Background: a pressure vessel's lid is screwed down by a spindle with a 3 mm lead. While there is steam inside, a pin rises beside the spindle and must stop it turning. This piece turns with the spindle and gives the pin something to catch.

What it must do:
- fit the spindle's 25 mm square, whose corners lie on a 30 mm circle, and lie under a circlip;
- catch a 7.9 mm pin that rises parallel to the spindle, 45 mm from its axis;
- let the pin in wherever the wheel was left, before the lid has risen by more than 0.3 mm;
- hold 15 N m at the wheel;
- stay inside a 52 mm radius, because a guide pin stands there;
- resist steam and condensate.

Quantity: 600 a year.

Twelve notches put one every 30 degrees, so the lid can rise by 3 / 12 = 0.25 mm at most before the pin stops the wheel. Each notch is 14 mm wide. That gives the 7.9 mm pin 6 mm of play, so it can slip in while the wheel is being turned, and it leaves teeth over 8 mm wide.

At 15 N m the pin pushes with 15 000 / 45 = 333 N. The square hole is worked harder: each half flat takes 15 000 / (4 × 5.5) = 680 N over 8.3 × 3 mm, which peaks near 55 MPa. 304 stainless stands that easily at 3 mm.

The disc is 100 mm across, 2 mm inside the guide pin. The hole has 0.2 mm of play on the square. It is a flat laser-cut blank, tumbled to take the burr off the notches, where the pin must slide.

The model, in CadQuery:

```python
"""Lock disc. Turns with the spindle. The pin finds a notch within 30 degrees, which eases the gasket by 0.25."""

import cadquery as cq

COLLAR_R = 15
DISC_R = 50
DISC_T = 3
DISC_FLATS = 25
DISC_NOTCHES = 12
DISC_NOTCH_W = 14

notches = (
    cq.Workplane("XY")
    .polarArray(DISC_R, 0, 360, DISC_NOTCHES)
    .slot2D(2 * DISC_NOTCH_W, DISC_NOTCH_W)
    .extrude(DISC_T)
)

bore = (
    cq.Workplane("XY")
    .circle(COLLAR_R + 0.1)
    .extrude(DISC_T)
    .intersect(
        cq.Workplane("XY").rect(DISC_FLATS + 0.2, DISC_FLATS + 0.2).extrude(DISC_T)
    )
)

disc = cq.Workplane("XY").circle(DISC_R).extrude(DISC_T).cut(notches).cut(bore)

result = disc
```
